This beam ties the two rear arms of a spraying drone together; 200 are needed a year, for wet outdoor use. From its middle (x across, y to the tail, z up), the side rails' inner faces stand at x ±165, and through each comes an arm's spigot, 43.7 wide and 33.7 high, reaching 37 mm further in, with vertical 6.6 mm holes at x ±146, y ±16. In a pull-up the arms bend the beam by 150 N m.

A battery socket sits on top with M4 screws at x ±36, y 0. Tail parts hang below on M4 screws at (±35, 15) and (±98, ±15). Cables run inside and leave through bought 60 × 22 mm oval grommets for 3 mm walls: at x ±55 in the tail side, at (±78, −2) on top and at (±55, −9) below. The battery lifts out past it, 26 mm ahead of the axis.

The spigots and the cables both want a hollow beam, so I saw it from 50 × 40 × 3 mm box tube, 330 mm long. Its inside, 44 × 34 mm, leaves 0.15 mm round each spigot for adhesive, and its front face stays 1 mm clear of the battery's path. The 3 mm wall is also what the grommets take.

The six slots and all holes are milled from three sides. The weakest place is at x 35 to 36, where an M4 hole in the top and one in the floor line up with the slots in floor and tail wall. There about 3,400 mm³ of section modulus remains, so 150 N m gives 44 MPa, against some 240 MPa yield for 6061-T6.

A 3 mm wall is too thin for good M4 threads and its back can't be reached, so the eight M4 holes are countersunk for flush rivet nuts. Black anodising protects it.

The part in FreeCAD (millimetres):

```python
"""Rear cross member."""

import FreeCAD as App
import Part
from FreeCAD import Vector

X, Y, Z = Vector(1, 0, 0), Vector(0, 1, 0), Vector(0, 0, 1)
SIDES = (1, -1)  # left, right
FRONT, REAR = -1, 1
CLEAR = {3: 3.4, 4: 4.5, 5: 5.5, 6: 6.6}  # ISO 273 medium
RIVET_NUT_D = 6
RIVET_NUT_HEAD = 0.5


def corners(a, b):
    return [(i * a, j * b) for i in SIDES for j in SIDES]


PIN_X = 266
PIN_Y = {FRONT: -248, REAR: 218}
FORK_BACK = -76
SPIGOT_Y = 22
SPIGOT_BOLT_X, SPIGOT_BOLT_Y = -120, 16
RAIL_W = 25
BOX_WALL = 3
RAIL_OUT = PIN_X + FORK_BACK
RAIL_IN = RAIL_OUT - RAIL_W
CROSS_W, CROSS_H = 50, 40
CROSS_Y = {end: PIN_Y[end] + end * SPIGOT_Y for end in (FRONT, REAR)}
BOLT_X = PIN_X + SPIGOT_BOLT_X
SLOT = (60, 22)
REAR_SLOT_X = 55
TOP_SLOT_AT = (78, -2)
FLOOR_SLOT_AT = (55, -9)
RIB_X = 98
TAIL_SCREWS, RIB_SCREW_Y = [(-35, 255), (35, 255)], (225, 255)
SOCKET_SCREW_X = 36


def drill(shape, bores):
    """Cuts the holes into the part."""
    for at, along, d, depth, kind in bores:
        shape = shape.cut(Part.makeCylinder(d / 2, depth, at, along))
        if kind == "sunk":
            shape = shape.cut(Part.makeCone(d / 2 + RIVET_NUT_HEAD, d / 2, RIVET_NUT_HEAD, at, along))
    return shape


def pair(x, y):
    return [(s * x, y) for s in SIDES]


def slot_cutter(at, along):
    """A slot lengthwise in X, from the outer face through the wall."""
    length, width = SLOT
    r = width / 2
    end = X * (length / 2 - r)
    tip = X * (length / 2)
    side = along.cross(X) * r
    outline = Part.Wire([
        Part.LineSegment(at - end - side, at + end - side).toShape(),
        Part.Arc(at + end - side, at + tip, at + end + side).toShape(),
        Part.LineSegment(at + end + side, at - end + side).toShape(),
        Part.Arc(at - end + side, at - tip, at - end - side).toShape(),
    ])
    return Part.Face(outline).extrude(along * BOX_WALL)


RIB_SCREWS = [p for y in RIB_SCREW_Y for p in pair(RIB_X, y)]
CROSS_BOLTS = [(Vector(x, y, s * CROSS_H / 2), Z * -s, CLEAR[6], BOX_WALL, "drill")
               for s in SIDES for x, y in corners(BOLT_X, SPIGOT_BOLT_Y)]
REAR_CROSS_NUTS = ([(Vector(x, y - CROSS_Y[REAR], -CROSS_H / 2), Z, RIVET_NUT_D, BOX_WALL, "sunk") for x, y in TAIL_SCREWS + RIB_SCREWS]
                   + [(Vector(s * SOCKET_SCREW_X, 0, CROSS_H / 2), Z * -1, RIVET_NUT_D, BOX_WALL, "sunk") for s in SIDES])
REAR_SLOTS = ([(Vector(s * REAR_SLOT_X, CROSS_W / 2, 0), Y * -1) for s in SIDES]
              + [(Vector(x, y, CROSS_H / 2), Z * -1) for x, y in pair(*TOP_SLOT_AT)]
              + [(Vector(x, y, -CROSS_H / 2), Z) for x, y in pair(*FLOOR_SLOT_AT)])

member = Part.makeBox(2 * RAIL_IN, CROSS_W, CROSS_H, Vector(-RAIL_IN, -CROSS_W / 2, -CROSS_H / 2))
member = member.cut(Part.makeBox(2 * RAIL_IN, CROSS_W - 2 * BOX_WALL, CROSS_H - 2 * BOX_WALL,
                                 Vector(-RAIL_IN, BOX_WALL - CROSS_W / 2, BOX_WALL - CROSS_H / 2)))
for at, along in REAR_SLOTS:
    member = member.cut(slot_cutter(at, along))
member = drill(member, CROSS_BOLTS + REAR_CROSS_NUTS)

result = member
Part.show(result)
```
